The manipulator of a subsea vehicle stands on a 20 mm floor plate that spans between two side plates. When its shoulder stalls, it twists the floor with 2 kN·m across the vehicle. This part stiffens the floor from below. Measure x from the vehicle's centre line and z up from the floor's underside.

- The side plates' inner faces are at x = ±740. Under the plates, from z = −15 down, stand wear strips with their inner faces at x = ±735.
- The manipulator's axis is at x = −636, 88 mm in front of the part's middle plane. Its screw heads come within 21 mm of that plane.
- A second stiffener, 20 mm thick and 60 mm deep, meets the front face at x = −337, at 30° to it.
- A 5 mm lead crosses the part at x = −613, z = −30.
- The seabed is at z = −135; keep 30 mm clear of it.
- It works in sea water. One is needed a year.

The couple enters 104 mm from one side plate. The bending moment is therefore highest beside the manipulator, 2 × 1,376 / 1,480 = 1.9 kN·m, and falls evenly to nothing at the far side.

A plate on edge suits this. At 20 × 90 mm, in 6061-T6, its lower edge sees about 70 MPa even without help from the floor. The depth stays at 90 mm from the loaded end to the middle and then tapers to 45 mm, where little moment is left. The ends stop at x = ±730, 10 mm short of the side plates and 5 mm short of the wear strips.

The outline is laser-cut in one pass, and the straight top edge is welded to the floor. At 20 mm thick, the front face stays 11 mm behind the manipulator's screw heads. A 36 mm hole centred 35 mm below the floor passes the lead. Five more of that size lie between x = −220 and 180.

CAD program (CadQuery, mm):

```python
"""Floor rib. Drawn in (x, z) from the floor's underside. With the floor as its flange, it takes the arm's 2 kN m across the frame at 40 MPa, so that the bolts between floor and side plates are loaded in shear"""

import math
import cadquery as cq

BAR = 20
RIB_H = 90
RIB_END = 730
ARM_X = -636

# The lower edge bends upward at x = 0, rounded to a radius of 500
BEND = math.atan2(RIB_H / 2, RIB_END)
REACH = 500 * math.tan(BEND / 2)


def corner(x, y):
    """Selects the upright edge at (x, y)."""
    return cq.selectors.NearestToPointSelector((x, y, BAR / 2))


rib = (
    cq.Workplane("XY")
    .moveTo(-RIB_END, -RIB_H)
    .lineTo(-REACH, -RIB_H)
    .tangentArcPoint((REACH * math.cos(BEND), -RIB_H + REACH * math.sin(BEND)), relative=False)
    .lineTo(RIB_END, -RIB_H / 2)
    .lineTo(RIB_END, 0)
    .lineTo(-RIB_END, 0)
    .close()
    .extrude(BAR)
    .edges(corner(-RIB_END, -RIB_H) + corner(RIB_END, -RIB_H / 2)).fillet(10)
    .faces(">Z").workplane(origin=(0, 0, BAR))
    .pushPoints([(x, -35) for x in (ARM_X + 23, -220, -120, -20, 80, 180)])
    .hole(36)
)

result = rib
```
